This part carries a robot's 1 kg head and nods it ±20 degrees. The nod axis is y through the origin; -x is forward. 20 a year.

- An 8 mm axle runs between plates with inner faces at y ±24. It carries two bearings, 8 x 16 x 5, at y ±12 to ±17, and at y 18 to 22.5 a hollow potentiometer, 22 in diameter, with a screw ear at x 15 and a 1.5 mm lead that leaves downward.
- A rod 13 wide pushes and pulls, with up to 294 N, on a 5 mm pin at x -22, z 0, which is 40 long and ends at y ±20. It comes from below.
- On top, at z 32, stands a shaft flange of 38 with four M3 screws on a 30 circle and a 10 mm bore. Three leads rise into it.
- The head's housing turns ±60 degrees above. Two lugs under it, 25 degrees wide, centred at 60 and 240 degrees, sweep diameters 39.5 to 50 from z 33 up. They must be stopped at ±65.
- Below z 12, a fixed cover leaves a ball of radius 34 about the origin.

One sintered PA12 piece joins bearings, lever and head mount, which 20 a year would hardly justify machining. A barrel of 56 diameter and 46 length lies on the nod axis. Its plain corners would reach 36 from the centre and hit the cover, so I chamfer them by 5, which brings them to about 33.

A 20 mm slot lets the rod in, and the lever's pin crosses it in holes printed at 4.95 and reamed. The pin bears on 10 mm of hole on each side, which takes 294 / (2 x 10 x 5) = 2.9 MPa.

The bearing seats are 16.3, since sintering can't hold a press fit; the rings are bonded in. A wider room outside one seat holds the potentiometer.

A 45 mm neck rises to z 32 with threaded inserts for the flange. Inside, a funnel narrows from 24 to 12 and guides the leads into the bore. Two lugs, 25 degrees wide and 6 high, stand a quarter turn from the housing's: 90 - 25 = 65 degrees of travel each way.

The part in FreeCAD (millimetres):

```python
"""Neck rocker."""

import math

import FreeCAD as App
import Part
from FreeCAD import Vector

BOTH = (-1, 1)
Y, Z = Vector(0, 1, 0), Vector(0, 0, 1)
FAR = 400
TWIST_RANGE = (-60, 60)
PILOT = {2.2: 1.7}
INSERT_LENGTH = {3: 4}
BEARINGS = {"688": (8, 10.6, 16, 5)}
SEAT_PLAY = 0.3
PRINTED_UNDER = 0.05
TWIST_BOLTS = 30
TWIST_LUG_D, ROCKER_LUG_D, TWIST_LUG_H, TWIST_LUG_ANGLE, TWIST_OVERRUN = 39.5, 44.5, 6, 60, 5
FORK = 24
BARREL_R = 28
GAP = 10
PIVOT_SEAT = 12
LEVER = 22
JACK_PIN = 5
ROCKER_TOP = 32
SMALL_POT_CASE, SMALL_POT_EAR = 22, 15


def rod(a, b, d):
    return Part.makeCylinder(d / 2, (b - a).Length, a, b - a)


def block(xs, ys, zs):
    """A box between two values of x, y and z."""
    return Part.makeBox(xs[1] - xs[0], ys[1] - ys[0], zs[1] - zs[0], Vector(xs[0], ys[0], zs[0]))


def both(half):
    return -half, half


def polar(r, angle):
    return r * math.cos(math.radians(angle)), r * math.sin(math.radians(angle))


def circle_of(d, start=45, count=4):
    return [polar(d / 2, start + k * 360 / count) for k in range(count)]


def insert_holes():
    depth = INSERT_LENGTH[3] + 1.5
    return [Part.makeCylinder((3 + 1) / 2, depth, Vector(x, y, ROCKER_TOP - depth)) for x, y in circle_of(TWIST_BOLTS)]


def bearing_seats():
    d = BEARINGS["688"][2] + SEAT_PLAY
    seats = []
    for side in BOTH:
        mouth, out = Y * side * (PIVOT_SEAT + 6), Y * side
        seats.append(rod(mouth, mouth - out * 6, d))
        seats.append(Part.makeCone(d / 2 + 0.4, d / 2, 0.4, mouth, out * -1))
    return seats


def twist_lugs(z, angle, outside):
    """A twist module's end stops: two lugs opposite each other, which stand on the plane round the shaft's flange."""
    inside, arc = TWIST_LUG_D, 90 - TWIST_RANGE[1] - TWIST_OVERRUN
    foot = Vector(0, 0, z)
    lug = Part.makeCylinder(outside / 2, TWIST_LUG_H, foot, Z, arc).cut(Part.makeCylinder(inside / 2, TWIST_LUG_H, foot))
    return [lug.rotated(Vector(0, 0, 0), Z, angle - arc / 2 + turn) for turn in (0, 180)]


def pivot_seats(pin):
    """Two bearing seats, the potentiometer's room with a groove for its lead, and the hole of the lever's pin."""
    cuts = [rod(Y * side * (PIVOT_SEAT + 6), Y * side * FORK, SMALL_POT_CASE + 1.5 if side > 0 else 19) for side in BOTH]
    cuts += bearing_seats()
    cuts.append(rod(Y * -FORK, Y * FORK, 13))
    ear = block((0, SMALL_POT_EAR + 3.2), (PIVOT_SEAT + 6, FORK), both(3.2))
    cuts.append(ear.makeFillet(3, [e for e in ear.Edges if e.BoundBox.YLength > 1]))
    groove_y = PIVOT_SEAT + 7
    cuts.append(block(both(1.5), (groove_y, groove_y + 6), (-BARREL_R - 1, 0)))
    cuts.append(Part.makeCylinder(PILOT[2.2] / 2, 7, Vector(SMALL_POT_EAR, PIVOT_SEAT - 1, 0), Y))
    cuts.append(rod(pin - Y * FORK, pin + Y * FORK, JACK_PIN - PRINTED_UNDER))
    return cuts


def make_neck_rocker():
    """Its origin is the nod axis; the head's hollow shaft stands on its top."""
    rocker = rod(Y * (1 - FORK), Y * (FORK - 1), 2 * BARREL_R)
    rocker = rocker.makeChamfer(5, [e for e in rocker.Edges if isinstance(e.Curve, Part.Circle)])
    rocker = rocker.fuse(rod(Z * 15, Z * ROCKER_TOP, 2 * FORK - 3)).removeSplitter()
    rocker = rocker.cut(block(both(FAR), both(GAP), (-FAR, 17)))
    rocker = rocker.cut(Part.makeCone(12, 6, ROCKER_TOP - 16, Vector(0, 0, 16)))
    for tool in pivot_seats(Vector(-LEVER, 0, 0)) + insert_holes():
        rocker = rocker.cut(tool)
    return rocker.multiFuse(twist_lugs(ROCKER_TOP, TWIST_LUG_ANGLE + 90, ROCKER_LUG_D)).removeSplitter()


result = make_neck_rocker()
Part.show(result)
```
